A steel sleeve on a gearmotor's shaft drives a robot's track wheel, and this piece carries the torque from the sleeve to the wheel's two toothed discs. Distances are from the wheel's middle plane. The sleeve's shank is 5 mm across, knurled, and runs from 3.25 mm inside to 3.25 mm outside, with a groove 4 mm across and 1.3 mm wide at the middle; further in, the sleeve widens to 8.8 mm. The discs bear 1.75 mm to each side, on 9 mm square sockets whose corners line up with two M4 screws, 12.7 mm from the axis. Stall torque is 0.35 N m in either direction, with a side load of 17 N. The joint with the sleeve must never work loose, since the user can't remake it. 6,000 a year.

A pressed joint could creep loose, so the acetal is moulded round the shank. The knurl takes the torque and the groove stops the hub from sliding off. At stall the knurl passes 350/2.5 = 140 N over π × 5 × 5.2 = 82 mm², or 1.7 MPa, which is little for acetal.

The shank spans the middle plane, so the track's side load passes straight into steel. Around it, an 8.85 mm square spigot on each face centres a disc and leaves 1.9 mm of plastic at its thinnest. A lozenge 3.5 mm thick reaches out to the two screws; each carries 350/(2 × 12.7) = 14 N at stall.

A boss on the outside has an open D-shaped hole down to the end of the shank. The mould's pin stands there and holds the sleeve down while the plastic flows.

A 0.3 mm chamfer round the outer spigot's end leads its disc on. The inner spigot's end is left sharp: at the middle of each side a chamfer would run 0.28 mm in under the sleeve's 8.8 mm shoulder, where no mould steel can reach. The inner disc passes the sleeve first, which brings its 9 mm socket within 0.1 mm of the centre; it is then turned until it slips onto the square.

The model, in CadQuery:

```python
"""Drive hub. Moulded over the insert's shank. Outside it has a boss with a D hole."""

import math
import cadquery as cq

GRID = 9
HOLE = 4.2
CORE_DRAFT = 0.6
BEAM_HOLES = 14
RAIL_IN = BEAM_HOLES * GRID / 2
WIDTH = 205
TRACK_W = 36
TRACK_X = (WIDTH - TRACK_W) / 2
HUB_T = 3.5
BOSS_TOP = 6.25
BOLT_R = GRID * math.sqrt(2)
HUB_WAIST = 15
HUB_END_R = 4
HUB_SPIGOT = (8.85, 1.5)
HUB_BOSS_D = 7
HUB_RELIEF = 0.3  # the boss's D hole is so much larger than a 4 mm D shaft, 3.5 over the flat
INSERT_D = 8.8  # the steel neck of a drive hub passes the inner disc's socket
INSERT_NOSE = (6.4, 1)  # it stops on the motor shaft's ring
INSERT_SHANK = 5  # knurled and grooved, and moulded into the hub
INSERT_GROOVE = (4, 1.3)
INSERT_CHAMFER = 0.3
SHAFT_D = 4
SHAFT_FLAT = 3.5
MOTOR_BOSS = (7, 2.5)
MOTOR_RING = (6, 0.5)
GEAR_PLAY = 0.05


def polar(radius, angle):
    return radius * math.cos(math.radians(angle)), radius * math.sin(math.radians(angle))


def flatted(plane, diameter, over_flat):
    """The section of a D shaft, its flat toward +y."""
    y = over_flat - diameter / 2
    x = math.sqrt((diameter / 2) ** 2 - y**2)
    return plane.moveTo(-x, y).threePointArc((0, -diameter / 2), (x, y)).close()


SPIGOT_TOP = HUB_T / 2 + HUB_SPIGOT[1]
INSERT_START = RAIL_IN + MOTOR_BOSS[1] + GEAR_PLAY + MOTOR_RING[1] - TRACK_X
INSERT_NECK = -SPIGOT_TOP - INSERT_START
INSERT_L = SPIGOT_TOP - INSERT_START


def hub_blank():
    """A lozenge between the discs, with a square spigot for each and a boss outside."""
    lean = math.degrees(math.acos((HUB_WAIST / 2 - HUB_END_R) / BOLT_R))
    ax, ay = polar(HUB_WAIST / 2, lean)
    bx, by = polar(HUB_END_R, lean)
    bx += BOLT_R
    lozenge = (
        cq.Workplane("XY")
        .moveTo(bx, by)
        .lineTo(ax, ay)
        .threePointArc((0, HUB_WAIST / 2), (-ax, ay))
        .lineTo(-bx, by)
        .threePointArc((-BOLT_R - HUB_END_R, 0), (-bx, -by))
        .lineTo(-ax, -ay)
        .threePointArc((0, -HUB_WAIST / 2), (ax, -ay))
        .lineTo(bx, -by)
        .threePointArc((BOLT_R + HUB_END_R, 0), (bx, by))
        .close()
        .pushPoints([(-BOLT_R, 0), (BOLT_R, 0)])
        .circle(HOLE / 2)
        .extrude(HUB_T / 2, both=True)
    )
    spigots = (
        cq.Workplane("XY")
        .box(HUB_SPIGOT[0], HUB_SPIGOT[0], 2 * SPIGOT_TOP)
        .edges("|Z")
        .fillet(0.5)
        .faces(">Z")
        .edges()
        .chamfer(0.3)  # the outer end only: at the inner one the insert's shoulder would cover it in the mould
        .rotate((0, 0, 0), (0, 0, 1), 45)
    )
    boss = (
        cq.Workplane("XY", origin=(0, 0, SPIGOT_TOP))
        .circle(HUB_BOSS_D / 2)
        .extrude(BOSS_TOP - SPIGOT_TOP)
    )
    key = (
        cq.Workplane("XY", origin=(0, 0, SPIGOT_TOP))
        .pushPoints([(HUB_BOSS_D / 2, 0)])
        .slot2D(3.4, 1.6)
        .extrude(BOSS_TOP - SPIGOT_TOP)
    )
    return lozenge.union(spigots).union(boss.union(key))


def insert_blank():
    """The outside of a drive hub's insert, from its nose on z = 0."""
    neck = (
        cq.Workplane("XY", origin=(0, 0, INSERT_NOSE[1]))
        .circle(INSERT_D / 2)
        .extrude(INSERT_NECK - INSERT_NOSE[1])
        .faces("<Z")
        .edges()
        .chamfer(INSERT_CHAMFER)
    )
    nose = cq.Workplane("XY").circle(INSERT_NOSE[0] / 2).extrude(INSERT_NOSE[1])
    shank = cq.Workplane("XY").circle(INSERT_SHANK / 2).extrude(INSERT_L)
    groove = (
        cq.Workplane("XY", origin=(0, 0, -INSERT_START))
        .circle(INSERT_SHANK / 2)
        .circle(INSERT_GROOVE[0] / 2)
        .extrude(INSERT_GROOVE[1] / 2, both=True)
    )
    return neck.union(nose).union(shank).cut(groove)


bore_d = SHAFT_D + HUB_RELIEF
bore_flat = SHAFT_FLAT + HUB_RELIEF
bore_l = BOSS_TOP - SPIGOT_TOP
widening = 2 * bore_l * math.tan(math.radians(CORE_DRAFT))
bore = flatted(cq.Workplane("XY", origin=(0, 0, SPIGOT_TOP)), bore_d, bore_flat)
bore = flatted(bore.workplane(offset=bore_l), bore_d + widening, bore_flat + widening).loft()

result = hub_blank().cut(insert_blank().translate((0, 0, INSERT_START))).cut(bore)
```
